Stoned cherries ride up on two rising punches, and this part must hold them back so that they drop off. Datum: midway between the fruit seats, z up along the punches' travel, x toward the sleeve that carries them.

- Punches at x 1, y ±16.5, with heads 7 across. Their cutting edges stop at z = 48 when raised.
- Higher up, the punches are cranked toward the sleeve, and these cranks pass the stripping level on every stroke.
- The trough that holds the seats and this part tips 6° toward the sleeve on each downstroke, about a pivot at x -15.3, z -16.7. At z = 47 this moves the part 6.6 mm toward the sleeve, and it must still clear the punches. All places here are for the trough at rest.
- Cherries of 18 to 25 mm roll in along both lanes, which must stay free.
- Once off the punches, the cherries must fall past the abutment that stops the fruit in the seats. Its crest is at x 10.9, z 19.1. The punches lean 38° from upright, so fruit falls 0.78 mm toward the sleeve for each mm that it sinks in z.
- Fixing: a milled seat with its floor at z = 5, round a tongue 4.3 wide and 3 high that starts at x 3. An M4 screw with a 10 mm flange clamps at the origin, with the flange at z = 9.
- Pull: 11 N in all.
- Acid juice and food contact. Make 20,000 a year.

One length of 4 mm stainless 304 wire does the whole job, bent on a wire bender and passivated, with no joints to trap pulp.

The middle of the wire is an eye of 4.25 mm mean radius. It lies on the seat's floor, and its top comes to z = 9, under the screw's flange. Its two sides straddle the tongue, so it can't turn. From there two legs rise close together at x = 11.5, between the lanes.

At z = 45 each leg bends into a horn that goes round the inner, back and outer sides of its punch. The horns are open toward the sleeve, because closed rings would catch the cranks. Their underside is at 43 mm, 5 mm below the raised cutting edges. An 18 mm cherry rises 4 mm between the wires, so its top comes to z = 45 - √(11² - 8.5²) + 9 = 47, and the edges end 1 mm clear of it. With the horns 2 mm higher, the edges would stay 1 mm inside that cherry and it could hang on the punch. Much lower, and the largest fruit could fall back into its seat: with the horns at 45, a 25 mm cherry is held with its middle at z = 45 - √(14.5² - 8.5²) = 33.3, and comes down to the crest's level at x = 1 + 0.78 × 14.2 = 12.1, 1.2 mm past the crest. Both margins are thin, so try cherries of both sizes on a hand-bent sample first. Across each horn 13 mm is free, which passes the 7 mm head but holds back an 18 mm cherry.

CAD program (OpenSCAD, mm):

```openscad
/* Stripper. */

$fn = 96;

SEAT_BACK = 1;  // tipping carries the seats forward under the punches
WIRE_D = 4;
WIRE_R = 5;
EYE_R = 4.25;
// eye and legs, which stand ahead of the seats and leave the lanes free
EYE_Z = 7;
LEG_X = 11.5;
LEG_Y = 2.2;
// low enough to push small fruit right off the edges
HORN_Z = 45;
HORN_BACK = 12.5;
HORN_IN = 11.5;
HORN_OUT = 34;
HORN_TIP = 24.5;

function unit(v) = v / norm(v);

// Paths are lists of [point, direction of travel].
// An arc starts at centre + radius * out and sets off along ahead.
function arc(centre, out, ahead, radius, angle) =
    let (steps = ceil($fn * angle / 360))
    [for (i = [0:steps])
        let (a = angle * i / steps)
        [centre + radius * (cos(a) * out + sin(a) * ahead),
         cos(a) * ahead - sin(a) * out]];

// Bend that rounds one corner of a polyline.
function bend(before, corner, after, radius) =
    let (
        u = unit(before - corner),
        v = unit(after - corner),
        half = acos(u * v) / 2,
        start = corner + u * radius / tan(half),
        centre = corner + unit(u + v) * radius / sin(half)
    )
    arc(centre, unit(start - centre), -u, radius, 180 - 2 * half);

// Path along a polyline in space, with its inner corners rounded.
function fillet_polyline(points, radius) =
    let (last = len(points) - 1)
    [
        [points[0], unit(points[1] - points[0])],
        for (i = [1:last - 1])
            each bend(points[i - 1], points[i], points[i + 1], radius),
        [points[last], unit(points[last] - points[last - 1])]
    ];

// From horn to horn, by two legs and the eye. The horns are open toward the sleeve, so that the punch's cranks pass.
function stripper_path() =
    let (
        points = [
            [SEAT_BACK, HORN_TIP, HORN_Z],
            [-HORN_BACK, HORN_OUT, HORN_Z],
            [-HORN_BACK, HORN_IN, HORN_Z],
            [LEG_X, LEG_Y, HORN_Z],
            [LEG_X, EYE_R, EYE_Z],
            [0, EYE_R, EYE_Z]
        ],
        mirrored = [for (i = [len(points) - 1:-1:0])
            [points[i].x, -points[i].y, points[i].z]],
        eye = arc([0, 0, EYE_Z], [0, 1, 0], [-1, 0, 0], EYE_R, 180)
    )
    concat(
        fillet_polyline(points, WIRE_R),
        [for (i = [1:len(eye) - 2]) eye[i]],  // its ends belong to the legs
        fillet_polyline(mirrored, WIRE_R)
    );

// One normal per point of the path, carried along without twist.
function normals(path, normal, i = 0) =
    i == len(path) ? [] :
    let (
        t = path[i][1],
        n = unit(normal - (normal * t) * t)
    )
    concat([n], normals(path, n, i + 1));

// Round wire along a path; up is square to the path's first direction.
module wire(path, d, up = [0, 0, 1]) {
    sides = $fn;
    last = len(path) - 1;
    ns = normals(path, up);

    points = [for (i = [0:last])
        let (side = cross(path[i][1], ns[i]))
        for (j = [0:sides - 1])
            let (a = 360 * j / sides)
            path[i][0] + d / 2 * (cos(a) * ns[i] + sin(a) * side)];

    faces = [
        [for (j = [0:sides - 1]) j],
        for (i = [0:last - 1], j = [0:sides - 1])
            let (
                k = (j + 1) % sides,
                near = i * sides,
                far = near + sides
            )
            each [[near + j, far + j, far + k], [near + j, far + k, near + k]],
        [for (j = [sides - 1:-1:0]) last * sides + j]
    ];

    polyhedron(points = points, faces = faces, convexity = 8);
}

wire(stripper_path(), WIRE_D);
```
